- One of a pair of arms that press two rollers on a moving strip of medicine sachets. The strip, 74 mm wide and up to 15 thick, passes between the two.
- Datum: x from the arm's pivot toward the roller; z outward from the machine's middle.
- Side plate: 1.5 mm steel, inner face at z 55. It has a 6.1 mm hole at the pivot and a curved slot, 6 mm wide, at radius 28, which ends the arm's lift at 21°.
- Roller axle: 6 mm, parallel to z, at x 37.35. It ends at z 39.5 in an M3 thread.
- A spring in the plane z 50 pulls at radius 28, and must give about 4.5 N at the roller.
- Staff lift the arms by hand to free a jam.
- The pair goes into one side plate first; the opposite plate is pushed on last, over several parts at once.
- Dry, no lubrication. 6,000 a year.

Pivot, spring peg and stop all lie on one side, so a single moulding can replace an arm with two pressed pins. Acetal runs dry in the steel plate.

The arm is 3 mm thick and 11 wide, with its inner face at z 43, 6 mm clear of the strip. A short boss reaches in to the axle's end, and an M3 screw clamps it there.

The pivot is 5.8 mm in the 6.1 hole and ends in a cone that finds the hole during assembly. A shoulder stops 0.3 mm short of the plate. The pivot is cored out, so it cools evenly.

The peg carries the spring and runs in the slot, where it also stops the lift. The spring pulls 4.5 × 37.35 / 28 = 6.0 N, 4 mm from the arm. For that alone a 4.2 mm root would do, at under 4 MPa.

A hand at the stop loads the peg far more. Say the hand pulls 50 N at one roller: the peg then meets the slot's end with 50 × 37.35 / 28 − 6 = 61 N, 9 mm from the arm. With the spring that would make (61 × 9 + 6 × 4) / 7.27 = 79 MPa at a 4.2 mm root, and acetal yields at about 65. So the peg is 5 mm at its root, which brings this down to 573 / 12.27 = 47 MPa. It tapers by 3° a side to about 4 mm at the plate, so the lift still ends at 21°.

The shape is symmetrical about its length, so one mould serves both sides.

The model, in OpenSCAD:

```openscad
/* Nip arm. X runs from its pin to the roller, Z out from the robot's middle; the strip passes between the two arms. */

$fn = 96;
eps = 0.01;

PLATE_X = 55;
SHEET = 1.5;
PLATE_OUT = PLATE_X + SHEET;
M3_CLEAR = 3.4;

NIP_D = 40;
SQUEEZE = 0.1;
NIP_ARM_L = norm([37, 25 - (NIP_D / 2 - SQUEEZE)]);  // along and across the track
NIP_ARM_PEG = 28;
ROCKER_T = 3;
ROCKER_NOSE = 5.5;
NIP_ARM_X = 43;
NIP_PIN = 5.8;
AXLE_X = 39.5;
PEG_ROOT = 5;   // thick where a hand's pull at the stop bends it, and about 4 in the slot
PEG_DRAFT = 3;

// A round post of diameter d at z0, which narrows toward z1 by its draft.
module post(at, d, z0, z1, draft = 0) {
    h = abs(z1 - z0);
    translate([at[0], at[1], z0])
        rotate([z1 > z0 ? 0 : 180, 0, 0])
            cylinder(h = h, d1 = d, d2 = d - 2 * h * tan(draft));
}

// A slot round two points.
module between(a, b, width) {
    hull()
        for (p = [a, b])
            translate(p) circle(d = width);
}

// From start out through a side plate, with a cone that finds the hole.
module pivot_pin(d, start) {
    rotate_extrude()
        polygon([
            [0, start],
            [d / 2, start],
            [d / 2, PLATE_OUT],
            [d / 2 - 1.2, PLATE_OUT + 2],
            [0, PLATE_OUT + 2]
        ]);
}

outer = NIP_ARM_X + ROCKER_T;

difference() {
    union() {
        translate([0, 0, NIP_ARM_X])
            linear_extrude(ROCKER_T)
                between([0, 0], [NIP_ARM_L, 0], 2 * ROCKER_NOSE);
        post([NIP_ARM_L, 0], 8.4, NIP_ARM_X, AXLE_X, 2);
        post([0, 0], 9, outer, PLATE_X - 0.3, 1);
        pivot_pin(NIP_PIN, outer);
        post([NIP_ARM_PEG, 0], PEG_ROOT, outer, PLATE_OUT, PEG_DRAFT);
    }
    post([0, 0], 3.6 + 2 * eps * tan(2), NIP_ARM_X - eps, PLATE_OUT + 2 + eps, 2);
    post([NIP_ARM_L, 0], M3_CLEAR, AXLE_X - eps, outer + eps);
}
```
